Please design the seal between a centrifuge's cold bowl and its lid. Radii are from the spindle's axis and heights from the top of the steel deck round the bowl.

The bowl's wall is 1.2 mm thick, with an inner radius of 238 mm, and its rim stands at +3 mm. The deck is 2 mm thick and its hole has a radius of 242 mm. The shut lid is a flat steel face at +9 mm. Whirling air may lift it by up to 0.9 mm at speed, and the seal must still touch.

It also has to close the gap between bowl and deck, stay in place when the lid opens, and come out by hand for cleaning. Drips from the lid should run back into the bowl. The chamber works from −10 to +40 °C and is wiped with water and 70% ethanol. Quantity: 3,000 a year.

EPDM stays soft at −10 °C and stands water and ethanol. One moulded ring does all the jobs.

Underneath, a slot takes 4 mm of the bowl's rim. It is 0.8 mm wide on a 1.2 mm wall, so it grips. Next to it a barb passes through the deck's hole and hooks 0.8 mm under its edge. That holds the ring without glue, and is small enough to strip from the mould and to pull out by hand. A foot rests on the deck out to 246 mm radius.

The lip leans outward and thins from about 3.5 mm at its root to 1.4 mm at the tip, so it bends easily. Left free, its tip stands at +10.9 mm. The shut lid therefore bends it by 1.9 mm, and 1.0 mm is left when the lid has risen by 0.9 mm. Since the lip rises outside the rim, drips that fall on it run inward to the bowl.

CAD program (OpenSCAD, mm):

```openscad
// Gasket. Heights here count from the floor under the centrifuge; the top of the deck lies at 310.

$fn = 360;

DECK = 310;
SHEET = 2;
BOWL_R = 238;
BOWL_T = 1.2;
BOWL_RIM = 313;
DECK_HOLE = 242;
LINER_Z = 319;
ROUND = 1.5;

r = BOWL_R;
under = DECK - SHEET;
top = LINER_Z + 1.9;  // the lip is drawn as it stands before the lid bends it

// Points along an arc, from angle a0 to a1.
function arc(x, y, radius, a0, a1, steps = 12) =
    [for (i = [0:steps])
        let (a = a0 + (a1 - a0) * i / steps)
        [x + radius * cos(a), y + radius * sin(a)]];

rotate_extrude()
    polygon(concat(
        [
            [r - 2.5, DECK - 1],
            [r + 0.2, DECK - 1],
            [r + 0.2, BOWL_RIM],
            [r + BOWL_T - 0.2, BOWL_RIM],
            [r + BOWL_T - 0.2, DECK - 1],
            // the barb under the deck
            [r + BOWL_T + 0.2, under - 3],
            [DECK_HOLE - 1, under - 3],
            [DECK_HOLE + 0.8, under],
            [DECK_HOLE, under],
            [DECK_HOLE, DECK],
            [r + 8, DECK],
            [r + 8, DECK + 3],
            [r + 15, top - 1],
            [r + 14, top],
            [r + 5.5, BOWL_RIM + 2.5]
        ],
        arc(r - 2.5 + ROUND, BOWL_RIM + 2.5 - ROUND, ROUND, 90, 180)
    ));
```
